A drone's battery pack rides on an aluminium tray and needs something soft under it, so that vibration and landings don't wear its case. Please design that layer; 400 a year.

The tray's floor is flat and 70 mm wide. Measured from the aircraft's centre, it runs from an upright back at 9 mm, with a 2 mm inside bend, to 122 mm. Three button-head M4 screws hold it down, at (38, 28), (66, -28) and (108, 18), the second figure being from the tray's middle line. Their heads are 7.6 mm across and 2.2 mm high, and may sit 1 mm off those places. The pack must never touch them.

The pack weighs 1.4 kg, and its flat underside is about 86 x 70 mm. The tray's roof leaves 4.6 mm in height for the layer, the strap under the pack and the clearance over the pack. The strap, 16 mm wide and 1 mm thick, ties the pack to the tray's back; it runs along the middle line, under the pack and over it, where the roof has an opening 44 mm wide. Packs are swapped after every flight, so the layer must not slide out with them.

The screw heads decide the thickness: 3 mm of foam keeps the pack 0.8 mm above them. At rest the pack stands on the strap, which presses with 13.7 N on about 1,380 mm² of foam, or 10 kPa. A landing multiplies that and can press the pack down on to the rest of the foam, into which it may sink by less than 0.8 mm. So the foam must be a closed-cell EPDM that takes at least 35 kPa to be pressed in by a quarter, or 0.75 mm. Without the screw holes, about 5,800 mm² of it then bear 203 N, about 15 times the pack's weight, before the pack comes down to the heads.

Self-adhesive sheet is cut to shape. The adhesive keeps it on the tray when a pack is pulled out.

The pad is 110 x 70 mm. It starts at 12 mm, clear of the tray's bend, where it would otherwise ride up, and ends with the floor at 122 mm. Three holes of 9.6 mm leave 1 mm round each screw head, which is exactly how far a head may be out of place. The corners are rounded by 3 mm, so they don't lift and peel.

The strap lies on the foam, and the pack rides on it. With 3 mm of foam and 1 mm of strap, 4 mm are needed, which leaves 0.6 mm between pack and roof. Over the pack the strap takes up none of that, as it passes through the roof's opening.

CAD program (OpenSCAD, mm):

```openscad
// Battery cushion.

$fn = 96;

CRADLE_T = 2;
CRADLE_W = 70;
CRADLE_X = 7;
CRADLE_FLOOR = 122;
CRADLE_SCREWS = [[38, 28], [66, -28], [108, 18]];  // from the aircraft's centre, and from the tray's middle line
CUSHION_T = 3;
PACK_X = CRADLE_X + CRADLE_T;

module rounded_rectangle(size, r) {
    offset(r = r)
        square([size[0] - 2 * r, size[1] - 2 * r], center = true);
}

module cushion_outline() {
    difference() {
        translate([(PACK_X + 3 + CRADLE_FLOOR) / 2, 0])
            rounded_rectangle([CRADLE_FLOOR - PACK_X - 3, CRADLE_W], 3);
        for (screw = CRADLE_SCREWS)
            translate(screw)
                circle(r = 4.8);
    }
}

linear_extrude(height = CUSHION_T)
    cushion_outline();
```
